We need 12 a year of the middle member of a two-axis pivot. A camera mast hangs in it, and it hangs in a rope frame.

Datum: the mast's pin axis, along y, at the mast's centre. The mast's hub is 40 mm across with flats 38 apart. It leans 25 degrees each way on 8 mm pins, in bushes of 10 mm outside with 1 mm flanges. A damper on the -y side has M4 screws at x = ±16.

The frame's bushes stand at x = ±90.05, on an axis along x, 11 mm lower. The 8 mm pins there are fixed in this part, each by a 3 mm spring pin across it, 4.5 mm from its inner end. It rocks 25 degrees each way and must land flat on pads 9 × 14 mm, centred at y = ±16, with tops 8 mm under that axis. Two buffer posts stand on top, with M4 screws at (±45, ±7).

Loads: 16 kg at 3 g, and 50 N·m against the pads. It works in rain.

Two crossing axes at different heights suggest a beam with a keel under each end. I mill it from 7075 plate, keels first, and ream the pin and bush seats in a jig so that the axes stay square.

The beam is 180 × 66 × 16 mm. Its opening is 40.1 mm across the hub's flats, which leaves 0.1 mm beside the two bush flanges. The weakest section is at the bush bores: 471 N × 190 / 4 = 22 N·m on 835 mm³, or 27 MPa, with 190 mm between the middles of the frame's bushes. The 50 N·m is harder on it: it pushes one of the mast's bushes up and the other down, 48 mm apart, with 1.04 kN each. Even if each side had to bear this alone, over the 171 mm between the pads, it would be 45 N·m on 418 mm³, or 107 MPa, under a quarter of the yield strength of 7075-T6. Windows and slots can therefore take out mass elsewhere.

Each keel is 9 mm thick and holds a pin. Its flanks slope at 25 degrees, so they lie flat on the pads at the end of travel. There, 50 N·m at 16 mm is 3.1 kN on two pads, about 12 MPa on each.

CAD program (OpenSCAD, mm):

```openscad
// Pivot ring.

$fn = 96;
eps = 0.01;

PIVOT_RANGE = 25;
M4_CLEAR = 4.5;
GIMBAL_H = 16;  // the pivot ring is a beam between the frame's two bushes
GIMBAL_OUT = [90, 33];
GIMBAL_IN = [29, 20.05];
BEAM_TAPER = 62;
BEAM_END = 27;
BEAM_WINDOW = [24, 38, 6];
BEAM_SLOT = [18, 10];
BEAM_SLOT_AT = [43, 22];
SWING_Z = -11;  // the beam's pins stand in a keel under each end
KEEL_T = 9;
KEEL_R = 8;
PIN_D = 8;
PIN_CROSS = 4.5;
BUSH_OD = 10;
PIN_ROOT = GIMBAL_OUT[0] - KEEL_T;  // in the ring, along x
DAMPER_EAR = 16;
POST_BOLT = [45, 7];

KEEL_H = KEEL_R - SWING_Z - GIMBAL_H / 2;
KEEL_TIP = KEEL_R * tan(PIVOT_RANGE / 2);
KEEL = [  // one flank, as [y, z]
    [KEEL_TIP, SWING_Z - KEEL_R],
    [KEEL_TIP + KEEL_H / tan(PIVOT_RANGE), -GIMBAL_H / 2],
    [KEEL_TIP + KEEL_H / tan(PIVOT_RANGE), -GIMBAL_H / 2 + eps]
];

end = GIMBAL_OUT[0];
side = GIMBAL_OUT[1];

// down from the origin, open at both ends
module bore(d, depth) {
    translate([0, 0, -depth - eps])
        cylinder(d = d, h = depth + 2 * eps);
}

module rounded_rectangle(x, y, r) {
    offset(r = r)
        square([x - 2 * r, y - 2 * r], center = true);
}

module slot(length, width) {
    hull()
        for (i = [-1, 1])
            translate([i * (length - width) / 2, 0])
                circle(d = width);
}

module outline() {
    half = [[BEAM_TAPER, -side], [end, -BEAM_END], [end, BEAM_END], [BEAM_TAPER, side]];
    difference() {
        offset(r = 1.5)
            offset(delta = -1.5)
                polygon(concat(half, [for (p = half) -p]));
        rounded_rectangle(2 * GIMBAL_IN[0], 2 * GIMBAL_IN[1], 9);
        for (i = [-1, 1]) {
            translate([i * (PIN_ROOT - BEAM_WINDOW[0] / 2), 0])
                rounded_rectangle(BEAM_WINDOW[0], BEAM_WINDOW[1], BEAM_WINDOW[2]);
            for (j = [-1, 1])
                translate([i * BEAM_SLOT_AT[0], j * BEAM_SLOT_AT[1]])
                    slot(BEAM_SLOT[0], BEAM_SLOT[1]);
        }
    }
}

module keel() {
    rotate([90, 0, 90])
        linear_extrude(KEEL_T)
            polygon(concat(KEEL, [for (i = [len(KEEL) - 1 : -1 : 0]) [-KEEL[i][0], KEEL[i][1]]]));
}

difference() {
    union() {
        linear_extrude(GIMBAL_H, center = true)
            outline();
        for (x = [-end, end - KEEL_T])
            translate([x, 0, 0])
                keel();
    }

    // pins in the ring's ends
    for (i = [-1, 1])
        translate([i * end, 0, SWING_Z])
            rotate([0, i * 90, 0])
                bore(PIN_D, KEEL_T);

    // hub bushes and damper screws
    translate([0, -side, 0])
        rotate([90, 0, 0]) {
            bore(BUSH_OD, 2 * side);
            for (i = [-1, 1])
                translate([i * DAMPER_EAR, 0, 0])
                    bore(4, side - GIMBAL_IN[1]);
        }

    // cross holes through the pins
    for (i = [-1, 1])
        translate([i * (PIN_ROOT + PIN_CROSS), 0, GIMBAL_H / 2])
            bore(3, GIMBAL_H + KEEL_H);

    // post holes
    for (i = [-1, 1], j = [-1, 1])
        translate([i * POST_BOLT[0], j * POST_BOLT[1], GIMBAL_H / 2])
            bore(M4_CLEAR, GIMBAL_H);
}
```
